A serving robot's frame rests on two swinging wheel arms. This piece carries one arm's pivot on the base plate. 4,000 are needed a year.

Datum: the middle of its seat on the plate, x along the pivot, z up.
- Plate: M5 threads at x ±13, y ±9; a 4 mm dowel at x -13 and a diamond pin at x +13, both on y = 0.
- Pivot: a bought shoulder screw, 10 mm shoulder 50 mm long, then a 2.8 mm relief and M8 thread, along x at z = 36. The arm must turn freely when its nut is tight.
- Arm: a bearing block 45.3 mm wide over its bushes, 35 mm long, with its underside at z = 24. The arm's plate lies above it, underside at z = 54. Both tilt up to 6 degrees.
- Load: 340 N up at the pivot, as the frame hangs on the arm there, with 18 N·m of sideways roll, as the wheel stands outboard; double both at sills. Also 160 N fore and aft.
- Indoors, with wet floors.

The pivot needs support on both sides of the block and a true position on the plate. A U in 4 mm S235, laser-cut and bent, gives both without a die.

The gap is 46 mm, which leaves 0.7 mm of end play for the scatter of the two bends. One eye is 10 mm for the screw's shoulder, the other 8.2 mm for its thread. The shoulder therefore stops on the inside of the second leg, and the nut clamps that leg alone without pinching the block. The roll loads one leg more than the other: at double load it carries 340 N + 36 N·m / 50 mm = 1,060 N. On one side of the robot that is the thread's leg. The screw's relief fills 2.8 of its 4 mm, so the thread bears on 8 x 1.2 mm, at 110 MPa. The same force lifts the base 12 mm outside its screws: 1,060 N x 12 mm = 12.7 N·m. The holes leave 19 x 4 mm there, which begins to yield at 11.9 N·m and folds at 17.9 N·m. A hard sill may thus just bring the surface to yield, but the base holds with a factor of 1.4, even without help from the screws' heads.

The eyes, foot holes and dowel holes are drilled in a jig after bending, so that the eyes line up with the dowels. The dowel holes are reamed to 4 H7 after plating, as the zinc would close them by 0.01 to 0.02 mm. The legs taper from 34 mm to a rounded top at z = 48, 6 mm under the arm. The second bend needs a gooseneck punch to clear the first leg. Zinc plating covers wet floors.

CAD program (CadQuery, mm):

```python
"""Clevis. Origin: the middle of its underside."""

import cadquery as cq

CLEAR = {3: 3.4, 3.5: 3.8, 4: 4.5, 5: 5.5, 6: 6.6, 8: 9}  # clearance holes by screw size
PLATE_Z = 31
PLATE_T = 5
PLATE_TOP = PLATE_Z + PLATE_T
STEEL_T = 4
DOWEL_D = 4
PIVOT_Z = 72
CLEVIS_GAP, CLEVIS_W, CLEVIS_PITCH, CLEVIS_DOWELS, EYE_R = 46, 34, (26, 18), [(-13, 0), (13, 0)], 12


def channel(width, depth, height, r):
    """A block standing on z = 0, its two lower long edges rounded."""
    block = cq.Workplane("XY").box(width, depth, height, centered=(True, True, False))
    return block.edges("|Y").edges("<Z").fillet(r)


half, eye_z = (CLEVIS_GAP + STEEL_T) / 2, PIVOT_Z - PLATE_TOP
edge, top, knee = CLEVIS_W / 2, eye_z + EYE_R, 4 * STEEL_T

# the bent sheet; the inner radius is one thickness
outside = channel(CLEVIS_GAP + 2 * STEEL_T, CLEVIS_W, top + 1, 2 * STEEL_T)
inside = channel(CLEVIS_GAP, 2 * CLEVIS_W, top + 1, STEEL_T).translate((0, 0, STEEL_T))
side = (
    cq.Workplane("YZ")
    .polyline([(-edge, -1), (edge, -1), (edge, knee), (EYE_R, top), (-EYE_R, top), (-edge, knee)])
    .close()
    .extrude(2 * half, both=True)
    .edges("|X").edges(">Z").fillet(10)
)
clevis = outside.cut(inside).intersect(side)

for way, d in ((-1, 10), (1, 8.2)):  # the pivot screw's shoulder, and its thread
    clevis = clevis.cut(cq.Workplane("YZ").center(0, eye_z).circle(d / 2).extrude(way * 2 * half))

screws = cq.Workplane("XY").rarray(*CLEVIS_PITCH, 2, 2).circle(CLEAR[5] / 2).extrude(3 * STEEL_T / 2, both=True)
dowels = cq.Workplane("XY").pushPoints(CLEVIS_DOWELS).circle(DOWEL_D / 2).extrude(3 * STEEL_T / 2, both=True)
clevis = clevis.cut(screws).cut(dowels)

result = clevis
```
